- A toothed arm that locks a finger's knuckle against bending and lets it straighten freely.
- It turns on an M2 screw, with 3.4 mm between the wall and the screw's head.
- A pawl pivots 12 mm from that screw. Its nose, 0.5 mm in radius and 3.2 wide, holds the tooth whose tip stands 32° off the line between the two pivots.
- The arm must lock at every 15° of its own turn and hold 0.25 N m for a few seconds.
- A link joins it by an M2 screw that turns with the link. The joint must be movable by hand tools between 14 and 34 mm from the pivot, in 5 mm steps.
- Dry indoor use, 80 a year.

Everything here lies in one plane, so ratchet and arm are cut as one piece by laser from 3 mm acrylic. That leaves 0.4 of end play in the 3.4 gap. The sheet is annealed after cutting and drilling.

Locking every 15° means 24 teeth to the turn, on a 13 mm circle. Only 18 are cut; the rest of the rim runs into the arm. They are buttress teeth with flanks leaning 15°, so they hold one way and slip the other. Acrylic cracks at notches, so each gullet has a 0.5 radius, which also seats the pawl's round nose.

The arm is 5 wide, with 2 mm blends at its root. With the link at 34 mm, the root carries 250 × (34 − 7.2) / 34 = 197 N mm on 12.5 mm³: 16 MPa.

The pivot hole is 2.1. Five holes of 2.2, from 14 to 34 mm, let the link's screw turn freely.

The model, in OpenSCAD:

```openscad
// Long lever.

$fn = 96;

M2_HOLE = 2.2;
PIVOT_D = 2.1;
SHEET = 3;
BAR_W = 5;
ARM_BLEND_R = 2;
FIRST_HOLE = 14;
HOLE_PITCH = 5;
LONG_HOLES = 5;
TEETH = 24;
TIP_R = 6.5;
BARE_TEETH = 3;  // no teeth for three pitches on each side of the arm
TOOTH_START = -5;  // the ring of teeth is turned so far against the arm, which sets the bends at which a joint locks
// buttress teeth 0.8 deep with wide round gullets, as acrylic cracks at a notch
FLANK_L = 1.3;
FLANK_LEAN = 15;
GULLET_R = 0.5;
TIP_LAND = 0.2;
TOOTH = 360 / TEETH;
LAND_ANGLE = TIP_LAND / TIP_R * 180 / PI;
eps = 0.01;

function polar(length, angle, start = [0, 0]) = start + length * [cos(angle), sin(angle)];

function hole_at(number) = FIRST_HOLE + (number - 1) * HOLE_PITCH;

module gullet_cut(at) {
    tip = polar(TIP_R, at);
    gullet = polar(-FLANK_L, at - FLANK_LEAN, tip);
    back = polar(TIP_R, at + TOOTH - LAND_ANGLE);
    offset(r = GULLET_R) offset(delta = -GULLET_R)
        polygon([gullet, tip * 2 - gullet, back * 2 - gullet]);
}

// The arm and its toothed root. The teeth's steep flanks face the way of bending.
module lever_section(holes) {
    difference() {
        offset(r = -ARM_BLEND_R) offset(delta = ARM_BLEND_R) {
            circle(TIP_R);
            hull() {
                circle(d = BAR_W);
                translate([hole_at(holes), 0]) circle(d = BAR_W);
            }
        }
        for (k = [BARE_TEETH : TEETH - BARE_TEETH - 1])
            gullet_cut(TOOTH_START + k * TOOTH);
    }
}

module lever(holes) {
    difference() {
        linear_extrude(SHEET) lever_section(holes);
        translate([0, 0, -eps]) cylinder(d = PIVOT_D, h = SHEET + 2 * eps);
        for (n = [1 : holes])
            translate([hole_at(n), 0, -eps]) cylinder(d = M2_HOLE, h = SHEET + 2 * eps);
    }
}

lever(LONG_HOLES);
```
